Please design a support for the site's power cables where they cross the fuel tank of a generator set. Eight flexible single cores, each about 17 mm across, two to a pole, rise through the floor at one end and run to the control cabinet. They must lie 61.5 mm above the tank's lid, level with the beams that carry the cabinet, and be cleated or tied down so that a 5 kA fault can't throw them about.

Take the lid's top face as datum, at the middle of the cable run. The lid is 2.5 mm mild steel and will be coated together with your part. Along the run you have 250 mm toward the floor entry and 370 mm toward the cabinet. Across it, the lid ends 141 mm to one side; 200 mm is free on the other. The lid must stay fuel-tight, so no holes in it. Diesel drips and damp are normal there. We build 150 sets a year.

The cables weigh little; what matters is holding them at the right height without piercing the tank. A hat section does this in one piece. I laser-cut it from 2 mm S235 and fold it four times, and it can be welded to the lid, which is of mild steel too.

The crown is 220 mm wide and 440 mm long, and stands 61.5 mm above the feet. Each foot turns outward by 22 mm, so the weld is open to the torch. Over the feet it measures 264 mm, which keeps 9 mm from the lid's near edge.

Site crews use different cleats and ties, so I don't drill for one type. The crown has fifteen slots of 9 × 30 mm, in three rows of five. The five columns, at 42 mm pitch, leave four lanes: one for each pole. The rows stand 170 mm apart, so every core is held at three places. Cleats and ties must be of plastic, aluminium or stainless steel: one of plain steel would close a ring with the steel crown round a single pole, and the alternating current would heat it.

The cores come up from the floor over one end of the crown and leave over the other, on a set that shakes. A bare, square 2 mm edge could wear through their insulation. So all cut edges are broken by 0.5 mm before coating, and after it an oil-resistant edge trim for 2 mm sheet is pushed onto both ends of the crown, 208 mm long, from bend to bend. It lifts the cores there by its own wall, about 2 mm, which they are flexible enough to follow.

CAD program (CadQuery, mm):

```python
"""Cable bridge. Hat section, its crown slotted for cleats and ties. Built upside down: z = 0 is the crown's top face, level with the beams that carry the cabinet, and z points down to the tank's lid, at z = 61.5."""

import cadquery as cq

DECK = 230
BEND_R = 4
SKID_H = 160
SKID_Z = DECK - SKID_H
CROSS_H = 156
TANK_T = 2
TANK_Z1 = SKID_Z + CROSS_H
LID_T = 2.5
BRIDGE_W = 220
BRIDGE_L = 440
BEARER_H = 50
PACKER_T = 10
BEARER_TOP = DECK + PACKER_T + BEARER_H

high, foot = BEARER_TOP - TANK_Z1 - LID_T, 22
side = BRIDGE_W / 2
back = BEND_R + TANK_T

# Half of the hat section, from the middle of the crown out to the foot and back
part = (
    cq.Workplane("XZ")
    .moveTo(0, 0)
    .lineTo(side - back, 0)
    .tangentArcPoint((side, back), relative=False)
    .lineTo(side, high - back)
    .tangentArcPoint((side + BEND_R, high - TANK_T), relative=False)
    .lineTo(side + foot, high - TANK_T)
    .lineTo(side + foot, high)
    .lineTo(side + BEND_R, high)
    .tangentArcPoint((side - TANK_T, high - back), relative=False)
    .lineTo(side - TANK_T, back)
    .tangentArcPoint((side - back, TANK_T), relative=False)
    .lineTo(0, TANK_T)
    .mirrorY()
    .extrude(BRIDGE_L / 2, both=True)
)

# Laser-cut slots in the crown
slots = cq.Workplane("XY").rarray(42, 170, 5, 3).rect(9, 30).extrude(TANK_T)

# All cut edges are broken by 0.5 before coating; after it, an edge trim is pushed onto both ends of the crown
result = part.cut(slots)
```
